Please design the bar that links two pedestal heads in a raised computer room floor and carries the panel edges between them.

Datum: midway between the pedestal axes, level with the head tops. The axes are at ±300 mm; the heads are 90 mm square. Four bars meet on each at right angles without touching, each bearing on at least 20 mm. An M8 screw rises through each head on the bar's centreline into a loose plate nut, 30 mm square. Its place along the bar varies by a millimetre; nothing is drilled on site.

Two panels meet above the centreline; each wants 12 mm of flat seat. Together they press with 2 kN anywhere: sag 1 mm at most, no set at 1.5 times that, nor at twice at midspan.

Depth: 50 mm at most. The air is dry; the bar must conduct to the heads. We need 200,000 a year.

The screw's place varies and drilling is ruled out, so the bar is a channel with a continuous slot underneath. The nut lies on two inward lips, and the walls, 36 mm apart inside, stop it turning. The slot is 9.5 mm, which still passes M8 where a cut end springs in.

Ends 21 mm short of each axis give a length of 558 mm and 24 mm of bearing. Bars 40 mm wide then clear each other's corners by 1 mm. Each panel gets 16 mm of flat top.

At 40 mm high with 2 mm walls, 2 kN at midspan gives 96 MPa in the lips and 0.56 mm of sag. Twice that gives 192 MPa; 1.5 times over a head, an estimated 260 MPa in the lower bends, to be tested. So I order galvanised DX51D strip certified to 280 MPa yield. Bare zinc conducts to the heads.

Roll forming suits 112 km a year; a press brake's punch would be trapped.

CAD program (CadQuery, mm):

```python
"""Stringer. Lipped channel along y, standing on its lips."""

import cadquery as cq

LENGTH = 558.0  # ends 21 short of each pedestal's axis
WIDTH = 40.0  # the web carries the edges of two 600 x 600 panels
HEIGHT = 40.0
WALL = 2.0
BEND_R = 2.0  # inside, all four bends
SLOT = 9.5  # passes M8 (ISO 273: 9 to 10) even where a cut end springs in

# Web, walls and lips: one thickness all round
bore = (
    cq.Workplane("XY", origin=(0, 0, HEIGHT / 2))
    .box(WIDTH - 2 * WALL, LENGTH, HEIGHT - 2 * WALL)
    .edges("|Y")
    .fillet(BEND_R)
)
stringer = (
    cq.Workplane("XY", origin=(0, 0, HEIGHT / 2))
    .box(WIDTH, LENGTH, HEIGHT)
    .edges("|Y")
    .fillet(BEND_R + WALL)
    .cut(bore)
)

# Slot between the lips
slot = cq.Workplane("XY").box(SLOT, LENGTH, WALL, centered=(True, True, False))
stringer = stringer.cut(slot)

result = stringer
```
